A moulded phenolic handwheel needs a metal centre to carry its torque into a steel spindle.

Requirements, measured up from the hub's lower end:
- Spindle: 11.97 mm diameter, ending at 26 mm, with a cross hole for a 4 x 20 mm pin at 6 mm.
- Wheel: moulded round the hub from 13 to 26 mm, where its centre is 13 mm thick. It must neither turn nor slide down on the hub.
- The pin must be removable without touching the moulding.
- A fixed cover lies 4 mm below the hub.
- Torque: 5 N·m, either way.
- Indoor air, up to 130 °C.
- Outside diameter: 25 mm at most.
- Quantity: 800 a year.

Brass C360 turns and knurls easily, does not rust and is far stronger than the wheel it sits in.

The hub has two halves of 13 mm. The upper one, 18 mm in diameter, is the seat for the moulding and takes a knurl against turning. The lower one is 20 mm, so the wheel rests on a 1 mm shoulder and cannot slide down. It stays outside the moulding, and the cross pin goes through it, where it can be driven out.

At 20 mm the lower half is as wide as the pin is long, so the pin ends flush and cannot catch a finger. The wall is 4 mm. The torque presses the pin on each side with 5,000/16 = 310 N over 4 x 4 mm, about 20 MPa, which is little for brass.

The bore is 12 mm, reamed, and a 1.5 mm chamfer breaks the lower edge.

The part in OpenSCAD (millimetres):

```openscad
// Wheel hub.

$fn = 96;

SHAFT_D = 12;
HUB_D = 20;
HUB_Z = 434;
CROSS_PIN_D = 4;
CROSS_PIN_Z = 440;
CROSS_PIN_ANGLE = 45;
WHEEL_Z = 447;
DISH_FLOOR = 13;
KNURL_D = 18;
HUB_L = WHEEL_Z - HUB_Z;
CHAMFER = 1.5;
eps = 0.1;

// The section that is revolved about z.
module hub_section() {
    polygon([
        [SHAFT_D / 2, 0],
        [HUB_D / 2 - CHAMFER, 0],
        [HUB_D / 2, CHAMFER],
        [HUB_D / 2, HUB_L],
        [KNURL_D / 2, HUB_L],
        [KNURL_D / 2, HUB_L + DISH_FLOOR],
        [SHAFT_D / 2, HUB_L + DISH_FLOOR]
    ]);
}

module hub() {
    difference() {
        rotate_extrude() hub_section();
        translate([0, 0, CROSS_PIN_Z - HUB_Z])
            rotate([0, 90, CROSS_PIN_ANGLE])
                cylinder(d = CROSS_PIN_D, h = HUB_D + 2 * eps, center = true);
    }
}

hub();
```
